An alternator rotor with a single bearing is driven and carried at its front end by the engine's flywheel. A pack of three equal discs joins the two. It must pass 375 N m at 1500 rpm, and several times that in a short circuit, yet give way to small errors of line. Design the disc.

Everything is centred on the shaft line:

- Flywheel, SAE 11.5: recess of 352.4 mm, eight M10 threads on 333.4 mm.
- Rotor hub: face of 148 mm, eight M12 threads on 120 mm, each on the same radius line as an M10.
- Shaft nose of 49.98 mm, which passes through the pack and centres the rotor.

A plate clamps the pack to the hub. The space is screened but dusty. With three in each set, the order is 900 a year.

The disc should be stiff in twist and soft in bending, so it is thin, flat and of spring steel. Each is 1.2 mm thick. Three of them bend with 3 x 1.2³ = 5.2 against 3.6³ = 47 for one thick disc, a ninth of the stiffness with the same steel to carry torque.

The weakest ring runs through the hub's holes. There, 375,000 / (60 x 279 x 3.6) = 6 MPa of shear, which leaves ample reserve for a short circuit.

The disc also centres the rotor. Its rim is 352.35 mm, 0.05 mm under the recess, and its bore is 50 mm on the shaft's nose. Blanks are laser cut from hard strip, then bore and rim are ground true to each other in packs. Oil keeps off rust without adding thickness.

The hub's holes are close, at 12.2 mm. Those at the flywheel are 11 mm for M10, because the rim already locates the disc.

CAD program (OpenSCAD, mm):

```openscad
// Coupling disc.

$fn = 96;

AXIS_Z = 650;  // height of the shaft line over the origin; it runs along X, and the disc's first face lies on x = 0
DISC_D = 352.4;
DISC_CIRCLE = 333.4;
HUB_CIRCLE = 120;
DISC_T = 1.2;
PILOT_D = 50;  // the shaft's nose centres the rotor in the discs, and these lie in the flywheel's recess
DISC_PLAY = 0.05;
CLEAR_M10 = 11;
HUB_HOLE_D = 12.2;

module bolt_circle(d, count, start = 0) {
    for (k = [0 : count - 1])
        rotate(start + 360 * k / count)
            translate([d / 2, 0])
                children();
}

module hub_bolts() {
    bolt_circle(HUB_CIRCLE, 8, 22.5) children();
}

module disc_bolts() {
    bolt_circle(DISC_CIRCLE, 8, 22.5) children();
}

module coupling_disc() {  // SAE 11.5 disc
    linear_extrude(DISC_T)
        difference() {
            circle(d = DISC_D - DISC_PLAY, $fn = 360);
            circle(d = PILOT_D, $fn = 180);
            disc_bolts() circle(d = CLEAR_M10);
            hub_bolts() circle(d = HUB_HOLE_D);
        }
}

translate([0, 0, AXIS_Z])
    rotate([90, 0, 90])
        coupling_disc();
```
